A hydraulic cylinder tips the deck of an orchard carrier. One removable pin holds each of its ends.

- The cylinder's eye is 30 mm wide, with a 25 mm bore.
- It sits between two steel lugs, each 8 mm thick and 35 mm apart, also bored 25 mm.
- The lugs are bored before they are welded in place, so their bores may be out of line by up to 0.2 mm. The pin must still go in by hand.
- One lug has an M5 thread 19 mm from the pin's axis, for keeping the pin in and from turning.
- The cylinder pushes with 15.7 kN at most. At each tip it swings about 20° in its lower lugs and 40° in its upper ones.
- Outdoors, wet; taken out only for service.
- 60 pins a year.

The pin must be strong in bending, yet loose enough for bores that don't quite line up. I give it 24.75 mm in 25 mm holes. The 0.25 mm of play costs a little rattle, which a tipping deck can stand.

The lugs' middles are 43 mm apart and the eye spreads the load over 30 mm, so the bending moment is 15,700 / 4 x (43 - 15) = 110 N m. On 24.75 mm that makes 74 MPa. Heat-treated 42CrMo4 leaves a wide margin and resists wear from the swinging eye.

The shank is 53 mm long, 2 mm more than the lugs' 51 mm grip, with a 1 mm chamfer to find the second lug. A 49 mm flange, 5 mm thick, stops it on the first lug. One 5.5 mm hole in the flange takes the M5 screw, which does both locking jobs. The pin is turned in one piece and zinc plated.

CAD program (CadQuery, mm):

```python
"""Cylinder pin."""

import cadquery as cq

CLEAR = {3: 3.4, 4: 4.5, 5: 5.5, 6: 6.6, 8: 9, 10: 11, 12: 14, 16: 17, 20: 21}  # clearance holes
LEAD_IN = 0.8
LUG_T = 8
LUG_GAP = 35
PIN_D = 25
PIN_GRIP = LUG_GAP + 2 * LUG_T
MANDREL_PLAY = 0.25  # of the cylinder's two pins, whose lugs are reamed singly and then welded on a mandrel
PIN_RIM, PIN_RIM_T, PIN_LOCK = 12, 5, 6.5  # a pin's flange and its locking screw, from the shank


def pin_lock(d):
    return (-d / 2 - PIN_LOCK, 0)


d = PIN_D
grip = PIN_GRIP
play = MANDREL_PLAY

r, end = (d - play) / 2, -grip - 2
shank = cq.Workplane("XY").circle(r).extrude(end).faces("<Z").edges().chamfer(1)
pin = (
    cq.Workplane("XY")
    .circle(d / 2 + PIN_RIM)
    .extrude(PIN_RIM_T)
    .faces(">Z")
    .edges()
    .chamfer(LEAD_IN)
    .union(shank)
    .faces(">Z")
    .workplane(origin=(0, 0, PIN_RIM_T))
    .pushPoints([pin_lock(d)])
    .hole(CLEAR[5])
)

result = pin
```
